- Moves the slide holder of a microscope stage 60 mm sideways, in six knob turns or fewer.
- Datum: left end of the arm that houses it; distances to the right are positive.
- Bearings: 3 mm bores from -5.3 to 4 mm and from 69.7 to 71.7 mm. Between them the arm's bore is 4.6 mm at its narrowest.
- Thrust collar: 3 mm bore, from 4 to 4.8 mm, pressed on and backed by a shoulder on this part.
- Follower: a short brass rack 4.5 mm long, which travels between 5 and 69.5 mm. Normal module 0.3, 20°, teeth slanted at 45° for a right-hand screw; pitch line 1.91 mm from the axis.
- Knob: 3 mm bore from -11.4 to -19 mm, with a 1 mm cross pin at -14.5 mm.
- Loads: 0.3 N m at either stop; 30 N down on the knob at -30.5 mm.
- Runs in grease. 1,500 a year.

Six turns for 60 mm need a lead of at least 10 mm; an M4 thread would take 86 turns. At 45° on a 3.82 mm pitch diameter the lead is π x 3.82 = 12 mm, so the travel takes five turns. Nine starts of module 0.3 give that diameter. The tips measure 4.4 mm and clear the bore by 0.1 mm all round.

The shaft is turned and the teeth are hobbed. The journals are 2.97 mm and the collar's seat 3.025 mm, both under the 3.07 mm tooth root, so the hob runs out at either end. The tooth ends then form the collar's shoulder. The teeth are 64.4 mm long, about the travel plus the follower's length.

A hand on the knob acts 25.2 mm outside the bearing: 30 x 25.2 = 756 N mm, or 294 MPa in the journal. That calls for quenched and tempered 42CrMo4. A forced knob pushes the follower with 0.3 x 2π/0.012 = 157 N.

A 1 mm cross hole takes the knob's pin.

The model, in FreeCAD:

```python
"""Lead screw. A hobbed right-hand involute worm, which bears along whole lines on the half nut's slanted teeth."""

import math

import FreeCAD as App
import Part
from FreeCAD import Vector

PLAY = 0.03  # running fits
LEAD_IN = 0.3
SHAFT_D = 3
GEAR_D = 4.4
PRESS = 0.025
SLEEVE_L = 5.3
WASHER_T = 0.5
SPIGOT_L = 4
THRUST_L = 0.8
TIP_L = 2.7
SHAFT_IN_KNOB = 12
TEETH_AT = SPIGOT_L + THRUST_L  # from the housing's face
KNOB_FLOAT = 0.2
KNOB_GAP = SLEEVE_L + WASHER_T + KNOB_FLOAT  # housing to knob
SHAFT_L = TEETH_AT + KNOB_GAP + SHAFT_IN_KNOB
CROSS_IN = 8.5
CROSS_D = 1
CROSS_ANGLE = 125
MODULE = 0.3
PRESSURE_ANGLE = 20
STARTS, HELIX, SCREW_L = 9, 45, 64.4
SCREW_PITCH = math.pi * MODULE / math.sin(math.radians(HELIX))
LEAD = STARTS * SCREW_PITCH


def polar(r, angle):
    return Vector(r * math.cos(math.radians(angle)), r * math.sin(math.radians(angle)), 0)


def turned(steps, ends):
    """A round piece along z from (diameter, from, to) steps, with chamfered ends."""
    bottom, top = steps[0][1], steps[-1][2]
    points = [Vector(0, 0, bottom)]
    points += [Vector(d / 2, 0, z) for d, *zs in steps for z in zs]
    points += [Vector(0, 0, top), Vector(0, 0, bottom)]
    piece = Part.Face(Part.makePolygon(points)).revolve(Vector(0, 0, 0), Vector(0, 0, 1), 360)
    for z, size in zip((bottom, top), ends):
        piece = piece.makeChamfer(size, [e for e in piece.Edges if abs(e.CenterOfMass.z - z) < 1e-4])
    return piece


def helix(lead, length, radius):
    """A right-hand helix up the z axis, in lengths of about half a turn."""
    whole, parts = Part.makeHelix(lead, length, radius).Edges[0], round(2 * length / lead)
    curve = whole.Curve
    first, last = whole.ParameterRange
    cuts = [first + (last - first) * i / parts for i in range(parts + 1)]
    return Part.Wire([curve.toShape(a, b) for a, b in zip(cuts, cuts[1:])])


CROSS_Z, CROSS_WAY = -(TEETH_AT + KNOB_GAP + CROSS_IN), polar(1, CROSS_ANGLE)


def toothed(count, shift=0, helix_angle=0):
    """The section of a hobbed involute gear; the backlash is in its rack."""
    skew = math.cos(math.radians(helix_angle))
    rack_slope = math.tan(math.radians(PRESSURE_ANGLE))
    alpha, pitch_r = math.atan(rack_slope / skew), MODULE * count / 2 / skew
    half_tooth = (math.pi / 2 + 2 * shift * rack_slope) / count

    def involute(r):
        angle = math.acos(min(1, pitch_r * math.cos(alpha) / r))
        return r, math.degrees(half_tooth + math.tan(alpha) - alpha - math.tan(angle) + angle)

    side = [involute(r) for r in (pitch_r + (shift - 1) * MODULE, pitch_r + shift * MODULE, GEAR_D / 2)]
    (foot, foot_angle), _, (tip, tip_angle) = side
    root, step = foot - MODULE / 4, 360 / count
    edges = []
    for a in (step * i for i in range(count)):
        arcs = [
            [polar(r, a - half) for r, half in side],
            [polar(tip, a - tip_angle), polar(tip, a), polar(tip, a + tip_angle)],
            [polar(r, a + half) for r, half in reversed(side)],
            [polar(foot, a + foot_angle), polar(root, a + step / 2), polar(foot, a + step - foot_angle)],
        ]
        edges += [Part.Arc(*points).toShape() for points in arcs]
    return Part.Wire(edges)


def drive_shaft(teeth_l):
    """Both journals, the seat of the thrust collar and the hole for the knob's pin; the teeth start at z = 0."""
    journal = SHAFT_D - PLAY
    shaft = turned([(journal, -SHAFT_L, -THRUST_L), (SHAFT_D + PRESS, -THRUST_L, 0), (journal, 0, teeth_l + TIP_L)], (LEAD_IN, LEAD_IN))
    hole = Part.makeCylinder(CROSS_D / 2, 2 * SHAFT_D, Vector(0, 0, CROSS_Z) - CROSS_WAY * SHAFT_D, CROSS_WAY)
    return shaft.cut(hole)


# a solid, swept with the Frenet frame
worm = helix(LEAD, SCREW_L, SHAFT_D / 2).makePipeShell([toothed(STARTS, helix_angle=HELIX)], True, True)

result = worm.fuse(drive_shaft(SCREW_L))
Part.show(result)
```
